- Ties the rear and front feet of an exercise bike's frame together, low down along the middle.
- Heights are from the floor; lengths are from the crank axle, forwards positive.
- At each end it meets a bent steel bracket with a round edge of 24.1 mm outside radius. The axes of these edges are 46.5 mm high, at -245 and +607 mm. The brackets' tops are 70.6 mm high.
- The main tube's foot is cut level and stands partly on the rear bracket and partly on this part, as far forward as -127 mm.
- A flywheel turns above it, with its lowest point 86 mm high at +459 mm.
- Loads: about 1,900 N of tension, as the sloping main tube pushes its foot backwards, and 1,500 N from a rider who steps on the middle.
- Indoors, 20,000 a year.

Stepping on the rail loads it far more than the tension does. I take flat oval tube, 60.3 x 28.6 x 2 mm, in S355 and lay it flat. With a free span of about 710 mm and no help from the welded ends, the bending stress is 1,500 x 710 / 4 / 2,610 mm³ = 102 MPa. The tension adds 1,900 / 294 mm² = 6 MPa.

Lying flat, the rail's top is level with the brackets at 70.6 mm, so one level cut on the main tube seats on both. That leaves 16 mm under the flywheel and 42 mm over the floor.

The tube is sawn 837 mm long. Each end is coped with a 49.2 mm cutter on the axis of the bracket's round edge. This leaves about half a millimetre round the 48.2 mm bend, which the weld bridges. It is powder coated with the frame.

The part in CadQuery (millimetres):

```python
"""Bottom rail. z points forward from the crank axle, y up from the tube's axis, which lies 56.3 mm above the floor."""

import cadquery as cq

WALL = 2
WIDE_TUBE = (82.55, 41.275, WALL, 41.275 / 2)
SLIM_TUBE = (60.325, 28.575, WALL, 28.575 / 2)
SIDE_Y = WIDE_TUBE[1] / 2
WIDE_EDGE = WIDE_TUBE[0] / 2 - SIDE_Y
REAR_X = -266
FRONT_X = 628
BASE_Z = 46.5
BRACKET_T = 3.42
DECK_Z = BASE_Z + SIDE_Y + BRACKET_T  # top of the brackets and of the bottom rail
SPINE_Z = DECK_Z - SLIM_TUBE[1] / 2


def tube(section, start, end):
    """A length of tube along z."""
    wide, deep, wall, _ = section
    base = cq.Workplane("XY", origin=(0, 0, start))
    bore = base.slot2D(wide - 2 * wall, deep - 2 * wall).extrude(end - start)
    return base.slot2D(wide, deep).extrude(end - start).cut(bore)


SPINE_ENDS = (REAR_X + WIDE_EDGE + 8, FRONT_X - WIDE_EDGE - 8)
SPINE_HOLES = [(BASE_Z - SPINE_Z, x) for x in (REAR_X + WIDE_EDGE, FRONT_X - WIDE_EDGE)]

holes = (
    cq.Workplane("YZ", origin=(-40, 0, 0))
    .pushPoints(SPINE_HOLES)
    .circle(49.21 / 2)
    .extrude(80)
)

result = tube(SLIM_TUBE, *SPINE_ENDS).cut(holes)
```
